The upper end of an upright UV-C lamp is steadied by this part, which sits on a level tube of the lamp cage. Datum: the crossing of lamp axis and tube axis, z up.

- The tube is 35 mm in diameter, ends 34 mm from the lamp axis and is never taken out.
- The lamp's ceramic end, 18.5 mm in diameter, reaches from z = 8 to z = 28. Below it is 15 mm quartz, which must not be gripped.
- A silicone cushion, 35.6 mm outside and 6 mm thick, holds the ceramic.
- A removable cap closes the top: a 42 mm head on a 35 mm spigot, 14 mm long, with an M3 cross thread 7 mm under its shoulder. Its spigot must end 2 mm above the lamp.
- To change a lamp, it is lifted 45 mm, its foot swung 40 mm outward, and it is drawn down.
- Constant UV-C exposure.
- Annual need: 80.

Cap and lamp fix the top: the spigot must end at z = 30, so the sleeve's mouth is at z = 44. A 3.4 mm hole at z = 37 meets the cap's thread.

The cushion lies on a ledge at z = 16, in a groove below a 34 mm lip, and so grips ceramic only. The ledge's 22.4 mm bore lets the 18.5 mm end through.

Lamp changing decides the lower bore. With its foot out by 40 mm, an 842 mm lamp leans 2.7° and wanders 3 mm along the 64 mm below the ledge. The 35.4 mm bore gives it 10 mm to each side.

The sleeve runs down to z = −52, which hides 60 mm of lit quartz, a loss of light I accept. The side socket takes 28 mm of tube, which is bonded in with epoxy; the 35.4 mm bore leaves 0.2 mm all round for it.

UV-C at this range calls for metal: 6061-T6, milled from flat bar, tumbled and anodised black. The black must be electrolytic, since a dye would fade.

CAD program (CadQuery, mm):

```python
"""Tee. The upper lamp cup: a cushion steadies the lamp's far end. Its bore is wide enough for the lamp to be lifted and swung out."""

import cadquery as cq

CLEAR = {3: 3.4, 4: 4.5, 5: 5.5, 6: 6.6, 8: 9}  # clearance holes, ISO 273 medium
FITTING_D = 42
WAIST_D = 40
SOCKET_BORE = 35.4
RIM_R, MOUTH_CHAMFER = 1, 0.8
BLEND_R = 5  # where the legs of a fitting meet
CUP_REACH = 62
CUP_STOP = 34
CUP_RISE = 52
TEE_RISE = 44
TEE_LEDGE = 16
LEDGE_BORE = 22.4
LEDGE_T = 4
LIP_BORE = 34
CUSHION_T = 6
CAP_SPIGOT_L = 14
CAP_SCREW_DROP = 7
GROOVE_W, CAP_SEAT_L, LIP_CHAMFER = CUSHION_T + 0.2, CAP_SPIGOT_L + 1, (SOCKET_BORE - LIP_BORE) / 2
LEAD_HOLE_D = 19


def lathe_section(points):
    """Half section (radius, z) of a round piece."""
    return cq.Workplane("XZ").polyline(points).close()


Z_AXIS = ((0, 0, 0), (0, 1, 0))  # in the plane of a half section
INWARD = ((0, 0, 0), (0, 1, 0), -90)


def branch_profile(reach, stop):
    return [(WAIST_D / 2, 0), (WAIST_D / 2, stop - 3), (FITTING_D / 2, stop + 3), (FITTING_D / 2, reach)]


def branch(reach, stop):
    """One leg of a fitting along z: a waist and a socket with a rounded rim."""
    return (
        lathe_section([(0, 0), *branch_profile(reach, stop), (0, reach)])
        .revolve(360, *Z_AXIS)
        .faces(">Z").edges().fillet(RIM_R)
    )


def branch_bore(reach, stop, passage, floor=0):
    """The leg's inside: the socket, with a shoulder for the tube and a lead-in, and a hole on into the sleeve. No lead runs through the tee"""
    r = SOCKET_BORE / 2
    return lathe_section([
        (0, floor), (passage / 2, floor), (passage / 2, stop), (r, stop),
        (r, reach - MOUTH_CHAMFER), (r + MOUTH_CHAMFER, reach), (0, reach),
    ]).revolve(360, *Z_AXIS)


def cushion_groove(ledge, bore):
    """Outline (radius, z) of the groove above a ledge, and of the lip that keeps the cushion in it"""
    top = ledge + GROOVE_W
    return [(bore / 2, ledge), (SOCKET_BORE / 2, ledge), (SOCKET_BORE / 2, top), (LIP_BORE / 2, top)]


r, under_ledge, under_cap = SOCKET_BORE / 2, TEE_LEDGE - LEDGE_T, TEE_RISE - CAP_SEAT_L
way = [(r, -CUP_RISE), (r, under_ledge), (LEDGE_BORE / 2, under_ledge), *cushion_groove(TEE_LEDGE, LEDGE_BORE),
       (LIP_BORE / 2, under_cap - LIP_CHAMFER), (r, under_cap), (r, TEE_RISE - MOUTH_CHAMFER), (r + MOUTH_CHAMFER, TEE_RISE)]
screw_hole = (
    cq.Workplane("XZ", origin=(0, FITTING_D / 2, TEE_RISE - CAP_SCREW_DROP))
    .circle(CLEAR[3] / 2)
    .extrude(5)
)

tee = (
    cq.Workplane("XY", origin=(0, 0, -CUP_RISE))
    .circle(FITTING_D / 2)
    .extrude(CUP_RISE + TEE_RISE)
    .faces("<Z").edges().fillet(RIM_R)
    .union(branch(CUP_REACH, CUP_STOP).rotate(*INWARD))
)
# The edges along which the legs of a fitting meet
tee = tee.edges().filter(lambda e: e.geomType() not in ("LINE", "CIRCLE")).fillet(BLEND_R)
tee = (
    tee.cut(branch_bore(CUP_REACH, CUP_STOP, LEAD_HOLE_D).rotate(*INWARD))
    .cut(lathe_section([(0, -CUP_RISE), *way, (0, TEE_RISE)]).revolve(360, *Z_AXIS))
    .cut(screw_hole)
)

result = tee
```
